We need the lengthwise member on the centre line of each end bay of a vehicle frame. It ties the end beam to the middle beam and braces the cross tubes.

Measure from the middle beam's face and the frame's top.
- The end beam's face is at 860 mm. Both beams are mild steel tubes, 50 wide, 100 tall, 3 mm wall, with their tops flush.
- A cross tube, 100 wide and 50 tall, meets each side from 360 to 460 mm, also flush on top.
- In the front bay a steering rod crosses below, at 360 to 390 mm. It rises to 108 mm under the frame's top. Keep 30 mm free above it for cables.
- In the front bay an 8 mm steering plate joins the left side at 665 mm. It brings 1.2 kN vertically and 2.5 kN sideways.

The frame is welded and stands outdoors. 240 a year.

The steering rod decides which way the tube lies. Upright, a 100 mm section would leave 8 mm above it; lying flat, 50 mm tall, it leaves 58.

I use the beams' own section, 100 x 50 x 3 in S235, so the saw shop handles one stock size and the weld joins equal walls. Treated as a simple beam, the steering load gives 181 Nm vertically and 377 Nm sideways. On 14.5 and 21.3 cm³ that is 12 and 18 MPa, far below the 235 MPa yield, even without help from the cross tubes.

Both ends are sawn square at 860 mm and butt against the beams' faces. Since welding closes the tube, a 6 mm hole in the middle of the underside lets hot air out and water drain.

CAD program (build123d, mm):

```python
"""Spine. The origin is in the tube's centre, z runs lengthwise and x points up:
the frame's top is at x = 25, and the beams' faces are at z = -430 and 430."""

from build123d import *

FRAME_L = 2400
TUBE_H, TUBE_B, TUBE_WALL, TUBE_R = 100, 50, 3, 6
END_Y = (FRAME_L - TUBE_B) / 2
MIDDLE_Y = 265
RAIL_L = END_Y - MIDDLE_Y - TUBE_B
VENT = 6  # one under each closed tube


def pin(d, start, end, mode=Mode.ADD):
    """A cylinder from point to point."""
    start, end = Vector(start), Vector(end)
    with Locations(Plane((start + end) / 2, z_dir=end - start)):
        Cylinder(d / 2, (end - start).length, mode=mode)


def hole(d, start, end):
    pin(d, start, end, Mode.SUBTRACT)


def tube_section(w, h):
    with BuildSketch() as section:
        RectangleRounded(w, h, TUBE_R)
        RectangleRounded(w - 2 * TUBE_WALL, h - 2 * TUBE_WALL, TUBE_R - TUBE_WALL, mode=Mode.SUBTRACT)
    return section.sketch


def frame_tube(length):
    extrude(tube_section(TUBE_B, TUBE_H), length / 2, both=True)


def vent(across):
    hole(VENT, Vector(across) * 0.8, Vector(across) * 1.1)


FLAT_VENT = (-TUBE_B / 2, 0, 0)

with BuildPart() as spine:
    frame_tube(RAIL_L)
    vent(FLAT_VENT)

result = spine.part
```
